A tug on the lead of our steering servo must not reach the solder joints inside. Five PVC-covered wires, each 0.9 mm across, leave side by side in an upright row through the end wall.

The hole is 6.3 mm high and 2.7 mm wide with round ends. The wall is split across the hole's middle, and its two halves close on whatever sits there. They are offset by 0.1 mm, so from the outermost face, our datum, to the innermost is 1.3 mm. Behind the wall there is room 1.2 mm deep and 5.5 mm wide; outside it is open. The wires are threaded through before the case is closed.

Dust should be kept out, and damp air is normal. We build 300,000 servos a year, with one of these in each.

Something soft has to grip the wires and seal the hole, and TPE does both while moulding as quickly as a hard plastic.

The neck matches the 6.3 x 2.7 mm hole and is 1.3 mm long, so it spans both halves of the wall. A flange on each side, 7.9 x 4.3 mm and 1 mm thick, overlaps the hole by 0.8 mm all round. A pull in either direction then lands on the wall. The inner flange stays within the 1.2 mm of room.

All five wires share one slot, 4.5 mm long for the row but only 0.7 mm wide. It is 0.2 mm narrower than the wires, so the neck squeezes them once the case closes round it. About 1 mm of rubber stands on each side of the row to press on it. The outer flange's edge is rounded by 0.4 mm.

The model, in OpenSCAD:

```openscad
// Grommet.

$fn = 96;

WALL = 1.2;
EDGE = 0.2;
SWELL = 0.1;  // one half of the wall stands this far proud of the other
WIRE_D = 0.9;
WAYS = 5;
NECK = [6.3, 2.7];
FLANGE = [7.9, 4.3];
FLANGE_THICK = 1.0;
WIRE_SLOT = 0.7;

wall = WALL + SWELL;
eps = 0.01;

// Slot of overall length size.x and width size.y, along x
module slot(size) {
    hull()
        for (side = [-1, 1])
            translate([side * (size.x - size.y) / 2, 0])
                circle(d = size.y);
}

// Slot-shaped plate on z = 0 with its top edge rounded to radius r
module rounded_plate(size, thick, r) {
    hull()
        for (side = [-1, 1])
            translate([side * (size.x - size.y) / 2, 0, 0])
                rotate_extrude()
                    polygon(concat(
                        [[0, 0], [size.y / 2, 0]],
                        [for (a = [0:5:90])
                            [size.y / 2 - r + r * cos(a), thick - r + r * sin(a)]],
                        [[0, thick]]
                    ));
}

// Squeezes the five wires in a row, so that a pull stays off the solder joints; z = 0 is the case's outer face, and the row lies along x
difference() {
    union() {
        translate([0, 0, -wall - eps])
            linear_extrude(wall + 2 * eps)
                slot(NECK);
        rounded_plate(FLANGE, FLANGE_THICK, 2 * EDGE);
        translate([0, 0, -wall - FLANGE_THICK])
            linear_extrude(FLANGE_THICK)
                slot(FLANGE);
    }
    linear_extrude(4 * (wall + FLANGE_THICK), center = true)
        slot([WAYS * WIRE_D, WIRE_SLOT]);
}
```
